- Holds both ball bearings of a small fan motor in line, and joins the motor's stator to the plastic frame.
- Datum: the end nearest the rotor's hub.
- Bearings: 9 mm outside, 4 wide, outer rings 7.4 inside. One lies from 0.2 to 4.2 mm and must slide; the other from 20.7 to 24.7 mm, against a stop on its inner side.
- Preload spring: 8.8 mm outside, from 4.2 to 10.2 mm, needing a stop at its far end. Force 5 N; the air adds up to 3 N on the far bearing's stop.
- Stator: 11 mm bore, pressed on from 2.2 to 12.2 mm, against a shoulder.
- Circuit board round the tube: 12.4 mm hole.
- Frame: moulded on from 19.7 to 24.7 mm.
- 9,000 rpm, -10 to 70 °C; 100,000 a year.

Two bearing seats have to run true to each other, which points to turning. I choose free-cutting brass C360: it cuts fast, and unlike plastic it does not creep under the bearings.

The tube is 24.7 mm long. Its outside is 12 mm where the frame grips it, clear of the board's hole, and steps down to 11 mm for the stator, so the step is the stator's stop. Both gripped lengths are knurled, the stator's only from 6.2 to 11.7 mm, clear of the sliding bearing. This is done while the bar is still solid, because the wall over a finished seat is only 1 to 1.5 mm.

Inside, both seats are 9 mm. The land between them has a bore of 7.6 mm, so it touches only the far bearing's outer ring. One end of the land stops the far bearing, the other backs the spring. The near seat is 10.2 mm deep and holds spring and sliding bearing. Both seats are bored in one set-up, and their mouths have 0.2 mm chamfers.

CAD program (FreeCAD, mm):

```python
"""Bearing tube. Knurled where frame and stator grip it, and drawn smooth.
The datum, the end nearest the rotor's hub, lies at z = 10.8, and the tube rises from there."""

import FreeCAD as App
import Part
from FreeCAD import Vector

TUBE_D = 12
TUBE_NECK = 11
TUBE_BORE = 7.6
TUBE_Z = (10.8, 35.5)
BEARING_D = 9
BEARING_W = 4
BEARING_Z = (11, 31.5)
SPRING_L = 6
STACK_Z = (13, 23)


def turned(profile):
    """Sketch a profile of (radius, z) and revolve it."""
    points = [Vector(r, 0, z) for r, z in profile]
    face = Part.Face(Part.makePolygon(points + points[:1]))
    return face.revolve(Vector(0, 0, 0), Vector(0, 0, 1), 360)


def tube_profile():
    """Outside and inside of the bearing tube, each from the end nearest the rotor's hub."""
    (z0, z1), seat, c = TUBE_Z, BEARING_D / 2, 0.2
    low, high = BEARING_Z[0] + BEARING_W + SPRING_L, BEARING_Z[1]
    outside = [(TUBE_NECK / 2 - 0.3, z0), (TUBE_NECK / 2, z0 + 0.3), (TUBE_NECK / 2, STACK_Z[1]), (TUBE_D / 2, STACK_Z[1]), (TUBE_D / 2, z1)]
    inside = [(seat + c, z0), (seat, z0 + c), (seat, low), (TUBE_BORE / 2, low), (TUBE_BORE / 2, high), (seat, high), (seat, z1 - c), (seat + c, z1)]
    return outside, inside


outside, inside = tube_profile()
result = turned(outside + inside[::-1])
Part.show(result)
```
